- This arm carries a complete pole-top switch, up to 10 kg, from the middle of its insulator to a crossarm bracket.
- Datum: the point where the insulator's axis meets the centre line of a cavity in its back.
- The cavity has a 32 mm bore and ends 14 mm in front of the datum. Poured cement fills it to 36 mm behind. The insulator's back surface is 40.5 mm behind.
- The insulator leans 20°, top outward, but the bracket's face is level. One 1/2 in bolt crosses that face 88 mm behind the datum and 13 mm below it, measured square to and along the insulator.
- The arm must neither turn nor pull out.
- Load: 250 N straight down at a pull ring 304 mm in front of the bolt, plus the jolt of a dropped blade (3 to 4 J).
- Outdoors with salt and ice for 30 years; 30,000 a year.

The arm has to grip in cement at one end and lie level on a bracket at the other, so it changes section twice. Drop forging does that in one piece of S355, with the die parting following the crank. The hole is then drilled and the arm hot-dip galvanised against salt.

- **Buried end:** the 20 mm round flattens to 26 × 14 mm, which can't turn in the cement. Two dents 1.5 mm deep on each face key it against pulling out. In the 32 mm bore, 3 mm of cement remains at each side.
- **Flange:** 32 mm wide and 9 mm thick, cranked 20° so that it sits level while the insulator leans. The 14 mm hole clears a 1/2 in bolt and leaves 9 mm of steel on each side.
- **Strength:** at the flange's root, the pull gives 250 N × 280 mm = 70 N m. The switch's own 10 kg, centred about 95 mm in front of the root, adds 9 N m. Together they give about 207 MPa, 58% of S355's yield. The rest is margin for the dropped blade, still to be tested.

CAD program (build123d, mm):

```python
"""Centre insert."""

from math import cos, radians, sin
from build123d import *

def step(point, length, angle):
    """The point that lies length further on, at angle above +x."""
    return point[0] + length * cos(radians(angle)), point[1] + length * sin(radians(angle))


LEAN = 20
ARM_SPADE = (26, 14)
SPADE_TAPER = 16
DENT_R, DENT_DEPTH, DENT_PITCH = 8, 1.5, 12
ARM_D = 20
ARM_ROUND = -44
ARM_KNEE = -66
ARM_END, CEMENT_FACE = 10, -36
FLANGE_L, FLANGE_W, FLANGE_T = 43, 32, 9
MOUNT_HOLE, MOUNT_AT = 14, 25  # for the 1/2 in bolt of a NEMA type B crossarm bracket
FLANGE = Pos(ARM_KNEE, 0, 0) * Rot(0, -LEAN, 0)


def oval(plane, width, thickness):
    """A round or flattened section in four edges, so that one lofts to the other without a twist."""
    r = thickness / 2
    x, y = (width / 2 - r, r) if width > thickness else step((0, 0), r, 30)
    with BuildSketch(plane) as section:
        with BuildLine():
            for s in (1, -1):
                ThreePointArc((s * x, -s * y), (s * width / 2, 0), (s * x, s * y))
                if width > thickness:
                    Line((s * x, s * y), (-s * x, s * y))
                else:
                    ThreePointArc((s * x, s * y), (0, s * r), (-s * x, s * y))
        make_face()
    return section.sketch.face()


def rounds(x, d):
    """Two round sections, from which a loft leaves the rod without a crease."""
    return [oval(Plane.YZ.offset(x + lead), d, d) for lead in (0, 1)]


def spade(d, section, length):
    """The buried end of an insert, along +x: flattened against turning in its cement, corrugated against pulling out."""
    width, thickness = section
    flat = oval(Plane.YZ.offset(SPADE_TAPER), width, thickness)
    with BuildPart() as part:
        loft([*rounds(0, d), flat])
        extrude(flat, length - SPADE_TAPER, dir=(1, 0, 0))
        fillet(part.faces().sort_by(Axis.X)[-1].edges(), thickness / 2 - 0.5)
        with BuildSketch(Plane.XZ), Locations((SPADE_TAPER + DENT_PITCH, 0)):
            with GridLocations(DENT_PITCH, thickness + 2 * (DENT_R - DENT_DEPTH), 2, 2):
                Circle(DENT_R)
        extrude(amount=width, both=True, mode=Mode.SUBTRACT)
    return part.part


drilled = True

flat = oval(Plane.YZ.offset(ARM_KNEE), FLANGE_W, FLANGE_T / cos(radians(LEAN)))
rod = oval(Plane.YZ.offset(ARM_ROUND), ARM_D, ARM_D)
with BuildPart() as part:
    add(Pos(CEMENT_FACE, 0, 0) * spade(ARM_D, ARM_SPADE, ARM_END - CEMENT_FACE))
    extrude(rod, CEMENT_FACE - ARM_ROUND, dir=(1, 0, 0))
    loft([rod, flat])
    extrude(flat, FLANGE_L, dir=-FLANGE.x_axis.direction)
    fillet(part.faces().sort_by(Axis.X)[0].edges(), 4)
    if drilled:
        with Locations(FLANGE * Pos(-MOUNT_AT, 0, 0)):
            Hole(MOUNT_HOLE / 2)

result = part.part
```
